- Holds a power switch on its plate just inside the side wall of a small machine.
- Datum: the switch's centre, on the back of its plate. The plate is 48 × 66 mm, upright, with M3 screws 22 mm above and below centre, driven from outside through a 35 × 56 mm opening in the wall.
- Switch body: 13.8 × 28.4 mm, passing inward, with snap barbs 29.6 mm across right behind the plate.
- Support: the rear face of an upright aluminium plate, square to the switch plate and 13.8 mm forward of centre. An M5 screw is available 11 mm above centre and an M4 thread 23 mm below, both 11.8 mm inward.
- A thumb may push the switch with 50 N.
- 300 a year.

The switch plate and its support stand square to each other, so one bend joins them. I laser-cut the bracket from 1.5 mm 304 stainless and fold an L, 66 mm tall like the plate it backs.

The foot lies on the support's rear face with a 5.5 mm hole for the M5 screw and a 4.5 mm hole for the M4. Two screws 34 mm apart stop it turning.

The bracket's opening is 15.4 × 32.4 mm, larger than the switch body, so the snap barbs have 1.4 mm at each end and grip only the switch plate. Above and below it are 4.2 mm holes for pressed-in M3 nuts, so the plate's screws are driven from outside with no nut to hold. The plate is larger than the wall's opening, so it can't come out through it with the switch in place. The switch alone comes out through the opening when its barbs are pressed in from behind.

A 50 N push bends the section at the edge of the bracket's opening: 50 × 7.7 / 12.6 = 31 MPa, far below what the steel bears.

CAD program (CadQuery, mm):

```python
"""Switch bracket. Drawn in the side view, about the switch: x runs to the back, y up and z outward.
z = 0 is its inner face, so the datum on the back of the switch plate lies at z = 1.5. Its foot turns in behind the support."""

import cadquery as cq

WIDTH = 170
SHEET, BEND_R = 1.2, 1.5                       # thickness of some of the machine's other sheets; inner bend radius, for this bracket too
WALL = 4
HALF = WIDTH / 2 - SHEET
INNER = HALF - WALL
SWITCH_Y = 140
SWITCH_Z = 89
SWITCH_PLATE, SWITCH_T, SWITCH_BODY, SWITCH_SCREWS = (48, 66), 1.5, (13.8, 28.4), 44
SWITCH_X = INNER - 2.5                         # outer face of the switch plate
BULKHEAD_Y = 77
FRONT_Y, FRONT_T, BAY, REAR_T = BULKHEAD_Y + SHEET, 10, 30, 8
BAY_Y = FRONT_Y + FRONT_T
REAR_Y = BAY_Y + BAY
REAR_BACK = REAR_Y + REAR_T
SPACERS = [(side * 64, z) for z in (100, 150) for side in (1, -1)]
BRACKET_SCREW = (SPACERS[0][0], 66)
CLEAR = {3: 3.4, 4: 4.5, 5: 5.5}
CLINCH = {3: (4.2, 6.3, 1.5), 4: (5.4, 7.9, 2)}                  # shank, body, height

mid, inside = SWITCH_T / 2, SWITCH_X - 2 * SWITCH_T
foot, holes = REAR_BACK + mid - SWITCH_Y, BRACKET_SCREW[0] - inside
bracket = (
    cq.Workplane("XZ")
    .moveTo(14, 0)
    .lineTo(foot + mid + BEND_R, 0)
    .tangentArcPoint((foot + mid, -BEND_R), relative=False)
    .lineTo(foot + mid, holes - 8)
    .lineTo(foot - mid, holes - 8)
    .lineTo(foot - mid, -BEND_R)
    .tangentArcPoint((foot + mid + BEND_R, SWITCH_T), relative=False)
    .lineTo(14, SWITCH_T)
    .close()
    .extrude(SWITCH_PLATE[1] / 2, both=True)
    .edges("(|Z and >X) or (|X and <Z)")
    .fillet(3)
)
bracket = bracket.cut(
    cq.Workplane("XY")
    .rect(SWITCH_BODY[0] + 1.6, SWITCH_BODY[1] + 4)
    .extrude(SWITCH_T)
    .edges("|Z")
    .fillet(1)
)
bracket = bracket.cut(
    cq.Workplane("XY")
    .pushPoints([(0, -SWITCH_SCREWS / 2), (0, SWITCH_SCREWS / 2)])
    .circle(CLINCH[3][0] / 2)
    .extrude(SWITCH_T)
)
for (_, z), d in ((SPACERS[0], 5), (BRACKET_SCREW, 4)):
    bracket = bracket.cut(
        cq.Workplane("YZ", origin=(foot, z - SWITCH_Z, holes))
        .circle(CLEAR[d] / 2)
        .extrude(SWITCH_T, both=True)
    )

result = bracket
```
